- Front door of an electrical cabinet 1530 long and 410 high. It opens upward through 90°.
- Datum: the cabinet's front face and roof.
- Hinge axis: 10 ahead of the face and 14.5 below the roof, with three hinges along it. Each hinge's fixed leaf is 2 thick, lies on the face and laps 17 over the roof, where it is screwed down.
- Seal: the cabinet's collar stands 27.5 ahead of the face and presses 2 mm into a 6 mm foam strip on the door.
- Also joined to the inside: keepers for two latches 300 either side of the middle, two 80 N gas springs 694 either side, and an M4 earth stud 600 right of the middle, seen from the front, and 70 below the roof.
- End pieces 42 wide and almost as high as the door, made separately, close the two ends at 45°.
- The hinges should be covered from dust falling from above.
- 120 doors a year.

Foam and collar put the door's inner face 31.5 ahead of the cabinet and its outside at 33. A flat sheet this long would flap, so both long edges are folded. It is 1.5 mm DC01, laser cut, and the panel weighs about 8 kg.

The top edge leans back at 45° over the hinges. A bevel carried right up to roof height would have its edge 16 mm from the hinge axis, and would strike the cabinet face 10 mm behind that axis. It is cut 10 mm short, so its edge swings at 7.4 mm and clears the face by 2.6, and the hinge leaves on the face by 0.6.

Alone, the bevel would leave the hinges only half covered from dust: the edge ends 1 mm behind their axis, and the 9 mm from there to the face are open above. The bevel has no room to grow. So the cabinet's designer is asked for a cover over each hinge, of 1.5 mm sheet, 70 long and 31 wide, laid on the fixed leaf, held by the leaf's screws on the roof and standing 14 ahead of the face. It reaches 5 mm past the bevel's edge, and the opening door passes under it with 3.5 mm to spare. The covers are pieces of the cabinet, and not in this model. Until they are fitted, the hinges stay half covered.

The lower edge turns in 30 mm, just below the cabinet's floor line, and stops 3 mm short of the face. The ends of both folds are flared to meet the end pieces, which are welded in. Keepers, spring brackets and hinge leaves are welded on too, so the only hole needed is 4 mm, for the earth stud, at x = -600, y = 343. It is cut with the sheet.

The model, in build123d:

```python
"""Door. x along it from its middle, to the left seen from the front; y up from its lower edge; z from its outside toward the cabinet.

The cabinet's front face lies at z = 33, and its roof at y = 413. The top is bevelled over the hinges, and the lower edge turned in.
"""

from math import pi, sqrt, tan
from build123d import *

X, Y, Z = Vector(1, 0, 0), Vector(0, 1, 0), Vector(0, 0, 1)
CUT = Mode.SUBTRACT
SHEET = 1.5  # cabinet and covers
CABINET_X = 765
CABINET_Z = 1345
CABINET_H = 410
BEVEL = 30
CABINET_TOP = CABINET_Z + CABINET_H
DOOR_PLAY = 3
DOOR_Z = CABINET_Z - DOOR_PLAY
DOOR_GAP = 10
EARTH_STUD, EARTH_HOLE = (-600, 343), 4  # x and y; diameter


def spot(origin, z=Z, x=None):
    """A place: an origin, and the ways in which the piece's z and x point."""
    z = Vector(z).normalized()
    return Plane(Vector(origin), x_dir=x or (Y if abs(z.X) > 0.9 else X), z_dir=z).location


def rounded(*corners):
    """A sketch from corners (x, y) or (x, y, radius)."""
    with BuildSketch() as sketch:
        Polygon(*[c[:2] for c in corners], align=None)
        for x, y, *radius in corners:
            if radius and radius[0]:
                fillet(sketch.vertices().sort_by_distance((x, y, 0))[0], radius[0])
    return sketch.sketch


def panel(x0, x1, y0, y1, r=0):
    return rounded((x0, y0, r), (x1, y0, r), (x1, y1, r), (x0, y1, r))


def slab(sketch, z0, z1, mode=Mode.ADD, at=Location()):
    """Extrudes a sketch from z0 to z1."""
    extrude(at * Pos(0, 0, z0) * sketch, amount=z1 - z0, dir=Plane(at).z_dir, mode=mode)


def spun(points, at=Location()):
    """The solid of revolution about z of a half section (r, z)."""
    return Solid.revolve(Face(Wire.make_polygon([(r, 0, z) for r, z in points])), 360, Axis.Z).moved(at)


def past_bend(at, angle, t, r):
    """The plane of a flange. at: on the underside, with x along the edge and y outward; a positive angle folds up."""
    pivot = Pos(0, 0, t + r if angle > 0 else -r)
    return at * pivot * Rot(angle, 0, 0) * pivot.inverse()


def fold(at, length, angle, t, r, flange):
    """Bends sheet at an edge and adds a flange (a sketch); gives the flange's plane."""
    pivot = Axis((0, 0, t + r if angle > 0 else -r), (1 if angle > 0 else -1, 0, 0))
    edge = Face(Wire.make_polygon([(0, 0, 0), (length, 0, 0), (length, 0, t), (0, 0, t)]))
    add(Solid.revolve(edge, abs(angle), pivot).moved(at))
    beyond = past_bend(at, angle, t, r)
    slab(flange, 0, t, at=beyond)
    return beyond


BEVEL_W, MITRE, DOOR_H = BEVEL * sqrt(2), SHEET * tan(pi / 8), CABINET_TOP - DOOR_Z  # a bevel's width; where the sheets' inner faces meet

half, low, high = CABINET_X - BEVEL - MITRE, 2 * SHEET, DOOR_H - BEVEL - 2 * MITRE
flange = lambda width, flare: rounded((0, 0), (2 * half, 0), (2 * half + flare, width), (-flare, width))
with BuildPart() as door:
    slab(panel(-half, half, low, high), 0, SHEET)
    fold(spot((-half, high, 0)), 2 * half, 45, SHEET, SHEET, flange(BEVEL_W - DOOR_GAP - 2 * MITRE, (BEVEL_W - DOOR_GAP - MITRE) / sqrt(2)))
    fold(spot((half, low, 0), Z, -X), 2 * half, 90, SHEET, SHEET, flange(BEVEL - low, BEVEL - 1))
    add(spun([(0, 0), (EARTH_HOLE / 2, 0), (EARTH_HOLE / 2, SHEET), (0, SHEET)], Pos(*EARTH_STUD)), mode=CUT)

result = door.part
```
